A 38 mm steel steering tube stands on a hollow stem and needs a flange at its lower end. The flange also clamps the inner race of the steering bearing, 70 mm in bore and about 76 mm outside, whose top face stands 0.2 mm above the stem. The tube continues 17 mm below that face into the stem. On a 29 mm radius the stem has four M6 threads at 45 degrees to the tiller's plane, and two 5 mm dowel holes in that plane. A fixed ring of 78 mm bore surrounds the flange. A 400 N push on one handgrip bends the joint with up to 308 Nm or turns it with up to 180 Nm. Thirty a year, used indoors.

The flange must weld to the tube, so it is S235, turned and bored from bar. At 76 mm across it covers the inner race and clears the fixed ring by 1 mm. Because the race stands 0.2 mm proud of the stem, the screws press on the race first.

The thickness is 6 mm. In bending, the flange tips over its rim and the farthest screw takes up to 2.8 kN, well within an M6. The 180 Nm of steering falls on two dowels: 3.1 kN each, or 103 MPa on the 6 mm wall of the hole.

The bore is 38.2 mm, with a 2 mm bevel on top. The bevel takes part of the weld, so a 3 mm fillet is enough, and it ends 2 mm short of the screw heads. The weld can then stay as laid.

CAD program (CadQuery, mm):

```python
"""Tiller foot."""

import cadquery as cq

TUBE_D = 38
FOOT_D, FOOT_T, FOOT_SCREW_R, FOOT_BEVEL = 76, 6, 29, 2  # the weld fills the bevel, and its 3 mm fillet ends 2 mm short of the screws' heads
CLEAR = {3: 3.4, 4: 4.5, 5: 5.5, 6: 6.6, 8: 9, 10: 11, 12: 13.5}

foot = (
    cq.Workplane("XY")
    .circle(FOOT_D / 2)
    .circle(TUBE_D / 2 + 0.1)
    .extrude(FOOT_T)
)
foot = foot.faces("<Z").edges(cq.selectors.RadiusNthSelector(0)).chamfer(1)
foot = foot.faces("<Z").edges(cq.selectors.RadiusNthSelector(-1)).chamfer(0.3)
foot = foot.faces(">Z").edges(cq.selectors.RadiusNthSelector(-1)).chamfer(0.5)
foot = foot.faces(">Z").edges(cq.selectors.RadiusNthSelector(0)).chamfer(FOOT_BEVEL)

foot = (
    foot.faces(">Z")
    .workplane(origin=(0, 0, FOOT_T))
    .polarArray(FOOT_SCREW_R, 45, 360, 4)
    .hole(CLEAR[6])
)
foot = (
    foot.faces(">Z")
    .workplane(origin=(0, 0, FOOT_T))
    .polarArray(FOOT_SCREW_R, 0, 360, 2)
    .hole(5.05)
)

result = foot
```
